Close the front half of a packaging machine's roof, from its middle forward, 200 a year; nobody walks on it. With x to the right and y to the rear from the middle, it lies on side flanges with M6 nuts at x ±1,138, y −60, −700 and −1,320, and on two tubes with M5 threads at x −170 and 390, y −400 and −1,200; it may reach x ±1,160 and y −1,390. A robot arm needs it open from x −210 to 430 back from y −260, M6 screws for a box and a mounting plate pass down at (−333, −255), (639, −255) and (553, −255), cables rise through a 100 × 50 mm grommet at (500, −60), and the front fascia is screwed down on it with M6 at x 0 and ±600, y −1,320.

The roof only keeps dust and hands out, so a flat sheet is enough. I use 2 mm 5052-H32 aluminium, laser-cut. At about 16 kg, two people can slide it into place. It measures 2,320 × 1,384.5 mm and stops 0.5 mm short of the middle, to leave a gap for the rear half.

The arm's opening is a notch in the rear edge with 10 mm inner corners, so the sheet goes in without threading it round the arm. Along the front, three 8.7 mm holes take press-in M6 nuts, because the fascia has nothing else to grip there. The other screws pass through clearance holes into the frame.

The rim is brushed to a 0.3 mm break by hand, as the sheet is too large to tumble. Between tube and side flange it may sag by up to 13 mm, which I accept for a cover.

The model, in OpenSCAD:

```openscad
// Front roof.

$fn = 96;

CLEAR_5 = 5.5;  // ISO 273 clearance holes
CLEAR_6 = 6.6;
EDGE_BREAK = 0.3;  // cut edges of pieces too large to tumble are brushed or filed off by so much
CLINCH_HOLE = 8.7;
eps = 0.01;

function grid(us, vs) = [for (u = us, v = vs) [u, v]];
function pair(half, middle = 0) = [middle - half, middle + half];
function row(count, pitch, middle = 0) = [for (k = [0:count - 1]) middle + (k - (count - 1) / 2) * pitch];

RHS_W = 100;
ROOF_X = 1110;
ARM_X = 110;
BEARER_HALF = 280;
OUTRIGGER_Y = [-255, 60, 370, 880];
OUTRIGGER_HOLES = [113, 199];
BEARER_OUT = pair(BEARER_HALF + RHS_W / 2, ARM_X);
SKIN_T = 2;
SIDE_X = ROOF_X + RHS_W / 2;
ROOF_SHEET_END = 1385;
FLANGE_X = 1138;
FLANGE_Y = [-700, -60, 60, 700];
FASCIA_Y = 1320;
FASCIA_X = row(3, 1200 / 2);
BEARER_Y = [-1200, -400, 1040, 1240];
WINDOW = concat(pair(BEARER_HALF + 40, ARM_X), [-260, 905]);
WINDOW_R = 10;
BOX_SCREWS = grid([BEARER_OUT[0] - OUTRIGGER_HOLES[0], BEARER_OUT[1] + OUTRIGGER_HOLES[1]], OUTRIGGER_Y);
GEAR_SCREWS = grid([BEARER_OUT[1] + OUTRIGGER_HOLES[0]], [for (k = [0:2]) OUTRIGGER_Y[k]]);

ROOF_SCREWS = grid(pair(FLANGE_X), FLANGE_Y);
BEARER_SCREWS = grid(pair(BEARER_HALF, ARM_X), BEARER_Y);
ROOF_NUTS = grid(FASCIA_X, pair(FASCIA_Y));
ROOF_GROMMET = [500, -60];
GROMMET = [100, 50];

module drill(points, d) {
    for (p = points)
        translate([p[0], p[1], -eps])
            cylinder(d = d, h = SKIN_T + 2 * eps);
}

// Slot that runs along y
module slot(point, length, width) {
    hull()
        drill([for (y = pair((length - width) / 2, point[1])) [point[0], y]], width);
}

// Sheet with its rim chamfered on both faces
module blank(size, edge_break) {
    hull() {
        cube([size[0], size[1], SKIN_T - 2 * edge_break], center = true);
        cube([size[0] - 2 * edge_break, size[1] - 2 * edge_break, SKIN_T], center = true);
    }
}

// Window with rounded corners, of radius r1 at the bottom and r2 at the top
module window_prism(z, h, r1, r2) {
    hull()
        for (x = [WINDOW[0] + WINDOW_R, WINDOW[1] - WINDOW_R], y = [WINDOW[2] + WINDOW_R, WINDOW[3] - WINDOW_R])
            translate([x, y, z])
                cylinder(h = h, r1 = r1, r2 = r2);
}

module window(edge_break) {
    narrow = WINDOW_R - eps;
    wide = WINDOW_R + edge_break + eps;
    window_prism(-eps, SKIN_T + 2 * eps, WINDOW_R, WINDOW_R);
    if (edge_break > 0) {
        window_prism(-eps, edge_break + 2 * eps, wide, narrow);
        window_prism(SKIN_T - edge_break - eps, edge_break + 2 * eps, narrow, wide);
    }
}

// Half of the roof, open where the arm comes through
module roof_sheet(side, edge_break) {
    difference() {
        translate([0, side * (ROOF_SHEET_END + 0.5) / 2, SKIN_T / 2])
            blank([2 * SIDE_X, ROOF_SHEET_END - 0.5], edge_break);
        window(edge_break);
        drill(concat(ROOF_SCREWS, BOX_SCREWS, GEAR_SCREWS, grid(pair(FLANGE_X), pair(FASCIA_Y))), CLEAR_6);
        drill(BEARER_SCREWS, CLEAR_5);
        drill(ROOF_NUTS, CLINCH_HOLE);
        slot(ROOF_GROMMET, GROMMET[0], GROMMET[1]);
    }
}

roof_sheet(-1, EDGE_BREAK);
```
